At the bottom of a flying toy's spinning core, a flexible light strip ends beside the shaft. One piece must hold it there and also pass end loads down to the lower bearing. Depths are below the ball's mid-plane.

- Shaft: 1.5 mm steel, diamond-knurled from depth 29.3 to 34.65, where it is 1.56 mm across the crests. The piece turns with it at 3,700 rpm and must not slip.
- Above: a spacer's flat end, 4.1 mm across, at depth 24.0.
- Below: the bearing's face at 36.0, a ring from 2.25 to 3.5 mm across. Leave 0.35 mm of play.
- The push from spacer to bearing is up to 35 N.
- Strip: 4 x 0.25 mm. It arrives level, with its underside at 31.3, from 12.6 to 9.4 mm out. It has a 1.4 mm hole 11 mm out, and must not lift or pull away.
- 300,000 a year, without loose fasteners.

Two jobs share one shape: a sleeve for the push and an arm for the strip.

The sleeve fills the column from 24.0 to 35.65, which leaves the 0.35 mm of play. Its nose is 3.3 mm across, so it meets the bearing's ring on 4.6 mm², and 35 N gives 7.6 MPa. Polypropylene carries that, and it also melts cleanly for staking.

The lower 6.35 mm of the bore is 1.44 mm and grips the shaft, whose knurl bites into it. Above that it opens to 1.7 mm, so the press is short and the shaft enters easily.

The arm reaches 14 mm out, 3 mm wide and 1.5 thick. A pad at its end rises to the strip's level and is hollow underneath, to avoid a thick lump that would sink. A 1.2 mm peg passes through the strip's hole and is melted to a 2.4 mm head, which holds the strip without a screw or glue.

The part in CadQuery (millimetres):

```python
"""Strip arm. Its peg is moulded straight, and melted down to a head over the strip."""

import math
import cadquery as cq

LOWER_SOCKET_Z = 38.6
GRIP_D = 1.44
FREE_D = 2
CAGE_PLAY = 0.35
WASHER_T = 0.3
JOURNAL_WALL = 0.2
JOURNAL_L = 15
BUSH_H = 2.6
DRAFT = 0.75
RING_H = 3
RING_Z = 4.8
THRUST_D = 3.5
THRUST_Z = 3.1
SLEEVE_D, SPACER_L, SLEEVE_EDGE = 4.4, 11.6, 0.2
ARM_Z, ARM_T, ARM_W, ARM_L, ARM_PAD_L, ARM_PAD_W = -34.3, 1.5, 3, 14, 4.6, 5.4
PEG_R = 11
PEG_D = 1.2
PEG_HEAD_D = 2.4
PEG_HEAD_H = 0.5
ARM_GRIP_TOP = -29.3
STRIP_T = 0.25
LOWER_BOW_R, LOWER_BOW_ANGLE, STRIP_RUN, FOOT_R = 30, 52, 15, 7
JOURNAL_Z = THRUST_Z - WASHER_T - JOURNAL_L
SPACER_Z = JOURNAL_Z - JOURNAL_WALL - SPACER_L
ARM_NOSE_Z = BUSH_H + CAGE_PLAY - LOWER_SOCKET_Z


def pin(d, z_tip, z_root, draft=DRAFT):
    """A round post or cored hole, d across at its tip, that widens toward its root."""
    root = d + 2 * abs(z_root - z_tip) * math.tan(math.radians(draft))
    return turned((0, z_tip), (d / 2, z_tip), (root / 2, z_root), (0, z_root))


def rib(length, width, z_tip, z_root, draft=DRAFT):
    """A rib or cored slot along x, length by width at its tip, that widens toward its root."""
    grow = 2 * abs(z_root - z_tip) * math.tan(math.radians(draft))
    return (
        cq.Workplane("XY", origin=(0, 0, z_root))
        .rect(length + grow, width + grow)
        .workplane(offset=z_tip - z_root)
        .rect(length, width)
        .loft(ruled=True)
    )


def turned(*outline):
    """A body of revolution about z from its (radius, height) corners."""
    return cq.Workplane("XZ").polyline(outline).close().revolve(360, (0, 0), (0, 1))


def lead_in(d, z, way, size):
    """The chamfer at the mouth z of a bore that runs up (way 1) or down (way -1)."""
    return turned((0, z), (d / 2 + size, z), (d / 2 - size, z + 2 * way * size), (0, z + 2 * way * size))


def arm_pad_z():
    """The strip's underside on the arm, below the lower bow, the straight run and the foot."""
    angle = math.radians(LOWER_BOW_ANGLE)
    bow = LOWER_BOW_R * math.sin(angle)
    run = STRIP_RUN * math.cos(angle)
    foot = FOOT_R * (1 - math.sin(angle))
    return RING_Z - RING_H / 2 - bow - run - foot - STRIP_T


def pad_outline(less):
    return cq.Sketch().rect(ARM_PAD_L - less, ARM_PAD_W - less).vertices().fillet(1.2)


staked = True

r, nose_z, pad_z = SLEEVE_D / 2, ARM_NOSE_Z, arm_pad_z()
head_z = pad_z + STRIP_T
pad_x = ARM_L - ARM_PAD_L / 2

sleeve = turned((0, nose_z), (THRUST_D / 2 - 0.1, nose_z), (THRUST_D / 2, ARM_Z), (r + 0.03, ARM_Z), (r - 0.08, SPACER_Z - SLEEVE_EDGE),
                (r - 0.08 - SLEEVE_EDGE, SPACER_Z), (0, SPACER_Z))
arm = cq.Workplane("XY", origin=(ARM_L / 2, 0, ARM_Z)).rect(ARM_L - 2, ARM_W).extrude(ARM_T)
pad = (
    cq.Workplane("XY", origin=(pad_x, 0, ARM_Z))
    .placeSketch(pad_outline(0), pad_outline(0.2).moved(cq.Location(cq.Vector(0, 0, pad_z - ARM_Z))))
    .loft(ruled=True)
)
pad_core = rib(ARM_PAD_L - 2.4, ARM_PAD_W - 2.4, pad_z - 1.2, ARM_Z, draft=2).translate((pad_x, 0, 0))

peg = pin(PEG_D, pad_z, head_z, draft=0)
if staked:
    peg = peg.union(pin(PEG_HEAD_D, head_z, head_z + PEG_HEAD_H, draft=0))
else:
    peg = peg.union(pin(PEG_D, head_z, head_z + PEG_HEAD_H * (PEG_HEAD_D / PEG_D) ** 2, draft=0))

result = (
    sleeve.union(arm)
    .union(pad)
    .cut(pad_core)
    .union(peg.translate((PEG_R, 0, 0)))
    .cut(pin(GRIP_D, nose_z, ARM_GRIP_TOP, draft=0))
    .cut(pin(FREE_D - 0.3, ARM_GRIP_TOP, SPACER_Z))
    .cut(lead_in(FREE_D - 0.2, SPACER_Z, -1, SLEEVE_EDGE))
)
```
